Where the lead leaves a micro servo's case, something has to fill the opening, keep out coarse dust and keep tugs and bends off the solder joints. The lead is three 0.5 mm cores side by side at 0.52 mm pitch; from its axis in the outer face, the 0.55 mm wall has an opening 2.1 mm wide and 1.2 mm high, closed from above by the next shell, and inside it a screw column stands 1.25 mm to one side. The servo passes through a tight frame, so little may stand out and that must give way; the lead is threaded before its ends are fitted, a mould may have one slide, and 200,000 are needed a year.

The piece must seal, grip and bend, which calls for a soft material. TPE can be injection moulded, and parting the mould through the lead's axis leaves one slide to form the slot.

The slot is 0.4 mm high for 0.5 mm cores, so it is stretched over them and grips along its whole length. The neck is 1.45 mm high in a 1.2 mm opening: closing the case squeezes it by 0.25 mm onto the cores.

A flange on each side of the wall keeps it in place. The inner one is 2.4 mm wide, which just clears the screw column, and 0.35 mm thick, since it takes the pull. The outer one is 3.0 x 2.1 mm and only 0.2 mm thick, and covers the opening's edges.

Beyond it, a tapered boot 0.95 mm long eases the bend. In all, 1.15 mm stands outside the case, soft enough to fold.

CAD program (FreeCAD, mm):

```python
"""Grommet. Its origin lies on the lead's axis, in the outside face of the case."""

import math

import FreeCAD as App
import Part
from FreeCAD import Vector

WALL = 0.55
WIRE_PITCH = 0.52
GRIP_H = 0.4  # the grommet's slot is stretched over the cores, and grips them over its whole length
NECK_W, NECK_H, NECK_SQUEEZE = 2.1, 1.2, 0.25  # the seam squeezes the neck onto the cores
INNER_FLANGE_W, INNER_FLANGE_H, INNER_FLANGE_T = 2.4, 1.9, 0.35
FLANGE_RIM, FLANGE_T = 0.45, 0.2
BOOT_L, BOOT_RIM, BOOT_TAPER, GROMMET_R = 0.95, 0.2, 8, 0.15


def rounded_rectangle(x, width, height, radius):
    """Wire across the lead's axis at x, with its width along y and its height along z."""
    y, z = width / 2, height / 2
    k = radius * (1 - math.sqrt(0.5))
    return Part.Wire([
        Part.makeLine(Vector(x, -y + radius, -z), Vector(x, y - radius, -z)),
        Part.Arc(Vector(x, y - radius, -z), Vector(x, y - k, -z + k), Vector(x, y, -z + radius)).toShape(),
        Part.makeLine(Vector(x, y, -z + radius), Vector(x, y, z - radius)),
        Part.Arc(Vector(x, y, z - radius), Vector(x, y - k, z - k), Vector(x, y - radius, z)).toShape(),
        Part.makeLine(Vector(x, y - radius, z), Vector(x, -y + radius, z)),
        Part.Arc(Vector(x, -y + radius, z), Vector(x, -y + k, z - k), Vector(x, -y, z - radius)).toShape(),
        Part.makeLine(Vector(x, -y, z - radius), Vector(x, -y, -z + radius)),
        Part.Arc(Vector(x, -y, -z + radius), Vector(x, -y + k, -z + k), Vector(x, -y + radius, -z)).toShape(),
    ])


neck_h = NECK_H + NECK_SQUEEZE
neck = Part.makeBox(WALL, NECK_W, neck_h, Vector(0, -NECK_W / 2, -neck_h / 2))

inner_flange = Part.Face(
    rounded_rectangle(WALL, INNER_FLANGE_W, INNER_FLANGE_H, GROMMET_R)
).extrude(Vector(INNER_FLANGE_T, 0, 0))

flange = Part.Face(
    rounded_rectangle(-FLANGE_T, NECK_W + 2 * FLANGE_RIM, NECK_H + 2 * FLANGE_RIM, GROMMET_R)
).extrude(Vector(FLANGE_T, 0, 0))

boot_w, boot_h, boot_r = NECK_W + 2 * BOOT_RIM, NECK_H + 2 * BOOT_RIM, 2 * GROMMET_R
inset = BOOT_L * math.tan(math.radians(BOOT_TAPER))
boot = Part.makeLoft([
    rounded_rectangle(-FLANGE_T, boot_w, boot_h, boot_r),
    rounded_rectangle(-FLANGE_T - BOOT_L, boot_w - 2 * inset, boot_h - 2 * inset, boot_r - inset),
], True, True)

x, r = -FLANGE_T - BOOT_L, GRIP_H / 2
slot = Part.Face(Part.Wire([
    Part.makeLine(Vector(x, -WIRE_PITCH, -r), Vector(x, WIRE_PITCH, -r)),
    Part.Arc(Vector(x, WIRE_PITCH, -r), Vector(x, WIRE_PITCH + r, 0), Vector(x, WIRE_PITCH, r)).toShape(),
    Part.makeLine(Vector(x, WIRE_PITCH, r), Vector(x, -WIRE_PITCH, r)),
    Part.Arc(Vector(x, -WIRE_PITCH, r), Vector(x, -WIRE_PITCH - r, 0), Vector(x, -WIRE_PITCH, -r)).toShape(),
])).extrude(Vector(2 * (FLANGE_T + BOOT_L), 0, 0))

grommet = neck.multiFuse([inner_flange, flange, boot]).removeSplitter()
grommet = grommet.cut(slot).removeSplitter()

result = grommet
Part.show(result)
```
